A handheld computer of 0.5 kg rides in a robot that falls often. It stands between two rigid channels, and each of its four corners needs a soft lining; four a year.

Datum: the middle of the computer's thickness, at its side edge. The computer is 38.2 mm thick there, over the last 28 mm of its height; beyond that it is thinner. The channel leaves a gap of 1.4 mm round it on three sides: the edge, the front and the back. The channel's lips reach 7 mm over front and back. The lining is glued into the channel, and the computer must sit without rattling. In a fall it pulls with about 100 N at each corner.

The gap is 1.4 mm, so I take 2 mm foam sheet. Squeezed by 0.6 mm it grips the computer and takes up its tolerances.

One strip covers all three sides. It is cut flat and shaped over a form into a U, with an inside radius of 2 mm at its two bends, so it goes into the channel as one piece and needs no fitting. Its ends finish flush with the lips, 7 mm over the computer's faces.

It is 22 mm long and stays within the 28 mm where the computer is thick. On the thinner middle it would lose its grip.

In a fall, 100 N on 7 × 22 mm is 0.65 MPa. Soft foam packs flat under that, and the channel's lip then carries the load. The lining stops rattle and spreads the contact; it is not the fall's cushion.

CAD program (CadQuery, mm):

```python
"""Computer liner. Grips one of the computer's four corners on three sides.

The origin is the middle of the computer's width and thickness, 47.5 mm in from its side edge, at half the liner's length; x points out to that edge, and z runs along the computer's height.
"""

import cadquery as cq

PC_W = 95
PC_T = 38.2
LINER_T, LINER_SQUEEZE, LINER_L = 2, 0.6, 22
HOLDER_LIP = 7

depth = HOLDER_LIP + LINER_T - LINER_SQUEEZE
width = PC_T + 2 * (LINER_T - LINER_SQUEEZE)
lip_end = (PC_W / 2 - HOLDER_LIP, 0, 0)

inside = (
    cq.Workplane("XY", origin=lip_end)
    .box(depth - LINER_T, width - 2 * LINER_T, LINER_L, centered=(False, True, True))
    .edges("|Z and >X")
    .fillet(LINER_T)
)

liner = (
    cq.Workplane("XY", origin=lip_end)
    .box(depth, width, LINER_L, centered=(False, True, True))
    .edges("|Z and >X")
    .fillet(2 * LINER_T)
    .cut(inside)
)

result = liner
```
